The base joint of a prosthetic thumb needs an elastic piece that is both its pivot and its return spring. It joins the palm to the first thumb segment. Counted from rest, the joint opens 9° and closes 55°, and the two neighbours hold the piece arched by a further 18° as preload.

One cord bends this joint and the next, which has a rate of 42 N mm per radian. The next one must curl first, so give this one at least 150. If the thumb is caught, the joint has to hold a 100 N pull.

Each neighbour can take an end up to 16 mm wide, 4 mm thick and 10 mm deep, and they will be shaped to suit yours. Thumb sizes vary with the wearer, so expect the outline to change from hand to hand. We build 150 a year.

A flat strip is the simplest spring that can also be the pivot, and laser-cutting it from polyurethane sheet lets its outline change with each wearer. I take 95 Shore A, with a modulus of about 60 MPa.

The strip is 13 mm wide and 3 mm thick, with 10.5 mm free between its tabs. Its rate is 60 × (13 × 3³/12)/10.5 = 167 N mm per radian. At 2 mm thick it would fall to about 50. At 4 mm the surface would strain by 24 % at full closing, 73° from flat, where 3 mm gives 18 %.

The tabs are 9 mm long and glued into their slots. Each has two 2.5 mm eyes, which the glue fills. Faces and edges offer about 268 mm², so at 2 MPa a tab holds some 530 N; a sample should be pulled to prove it. Both ends and both faces are alike, so the strip can't go in wrongly.

The part in CadQuery (millimetres):

```python
"""Thumb link."""

import cadquery as cq

width, thick, web, tab = 13, 3, 10.5, 9
TAB_EYE_D, TAB_EYE_FROM_END, TAB_CORNER_R = 2.5, 3.3, 1

strip = (
    cq.Workplane("XY")
    .box(web + 2 * tab, width, thick)
    .edges("|Z")
    .fillet(TAB_CORNER_R)
    .faces(">Z")
    .workplane(origin=(0, 0, 0))
    .rarray(web + 2 * (tab - TAB_EYE_FROM_END), (width + TAB_EYE_D) / 3, 2, 2)
    .hole(TAB_EYE_D)
)

result = strip
```
